- A lead screw turns at 142 rpm inside a hollow rod that slides but doesn't turn. This part steadies the screw's free end in the rod.
- Screw end: 12 mm thread, then a tip 7.9 mm in diameter and 5.5 mm long, with an M4 hole in its end face.
- Rod: aluminium, 16 mm bore; at assembly it passes over this part with its inner thread, which is cut into that bore.
- Free length from the end of the thread to the rod's plug: 12 mm, including whatever holds the part.
- Air must pass as the rod moves.
- If a limit switch fails, the drive nut runs against this part with up to 1,900 N.
- Greased, -20 to +75 °C; 50,000 a year.

Steel turning in an aluminium bore needs a soft, slippery part between them, so the guide is moulded in acetal.

It is a cup 7 mm long that slips over the tip. Its 1.5 mm floor lies on the tip's end face, where a screw through the 4.5 mm hole can clamp it under a washer. This leaves 5 mm of the free length for washer, head and clearance.

Six ribs, 2.5 mm wide, run in the rod at 15.5 mm diameter. That is 0.25 mm clear per side in the bore, and it passes the rod's thread. Air flows between the ribs, past a 13 mm hub.

The cup's mouth has a 0.5 mm chamfer to clear the end of the screw's thread. A slight taper inside and out lets it leave the mould. As an end stop it is a last resort, and what a full-force hit does to the ribs is to be tested.

The part in build123d (millimetres):

```python
"""Tip guide."""

from build123d import *

TIP_D = 7.9
TIP_L = 5.5
GUIDE_D, GUIDE_L, GUIDE_HUB_D, GUIDE_RIBS = 15.5, 7, 13, 6  # a cup; the washer clamps its floor to the tip's end face at 0.25 N m
GUIDE_HOLE, GUIDE_MOUTH, GUIDE_CORNER = 4.5, 0.5, 0.4  # the chamfer at its mouth clears the end of the thread
UP = (Align.CENTER, Align.CENTER, Align.MIN)


def round_edge(part, d, z):
    """The part's round edge of this diameter at this level."""
    return [e for e in part.edges().filter_by(GeomType.CIRCLE) if abs(2 * e.radius - d) < 1e-3 and abs(e.arc_center.Z - z) < 1e-3]


with BuildPart() as guide:
    with BuildSketch() as section:  # ribs run in the rod and let its air by
        Circle(GUIDE_HUB_D / 2)
        with PolarLocations(GUIDE_HUB_D / 2, GUIDE_RIBS):
            Rectangle(4, 2.5)
        Circle(GUIDE_D / 2, mode=Mode.INTERSECT)
    extrude(amount=GUIDE_L, taper=0.6)
    mouth, floor = TIP_D / 2 + 0.16, TIP_D / 2 + 0.08
    Cone(mouth, floor, TIP_L, align=UP, mode=Mode.SUBTRACT)
    fillet(round_edge(guide, 2 * floor, TIP_L), GUIDE_CORNER)
    chamfer(round_edge(guide, 2 * mouth, 0), GUIDE_MOUTH)
    Cylinder(GUIDE_HOLE / 2, GUIDE_L, align=UP, mode=Mode.SUBTRACT)

result = guide.part
```
